Halfway between a crane's winch and its boom head, the 8 mm hoist rope needs holding up where it passes under the boom. The part turns on a fixed cross pin of 24.8 mm, between two plates 156 mm apart, and the rope lies on top of it. The boom's keel is 35 mm above the pin's axis, and the underside rises to both sides. As the drum fills, the rope wanders up to about 50 mm either side of the middle. It pulls with 5 kN and bends by no more than 9° here, so it presses with about 0.8 kN. Rain and grit reach the place, and nobody will grease it. 200 a year.

The rope wanders, so a groove would only fight it. I make a plain cylinder 154 mm long, which fills the gap with 2 mm to spare and covers the rope's whole path.

The keel limits the diameter: at 48 mm, radius and rope together take 24 + 8 = 32 mm of the 35, and 3 mm stay free.

The press of 0.8 kN is small and the turning slow, so acetal can run straight on the steel pin without bushes or grease. It doesn't rust, and it is softer than the rope's wires, so the cheap roller wears first. It is turned from rod, and the 25 mm bore is reamed for 0.2 mm of play.

The part in CadQuery (millimetres):

```python
"""Rope roller."""

import cadquery as cq

ROPE_D = 8
HALF = (78, 69, 60, 51)
GUIDE_R = 28
TELE_PIN_D = 25

inside = TELE_PIN_D
outside = 2 * GUIDE_R - ROPE_D
length = 2 * HALF[0] - 2
bevel = 0.5

tube = (
    cq.Workplane("XY")
    .workplane(offset=-length / 2)
    .circle(outside / 2)
    .circle(inside / 2)
    .extrude(length)
    .faces("<Z or >Z")
    .edges()
    .chamfer(bevel)
)

result = tube
```
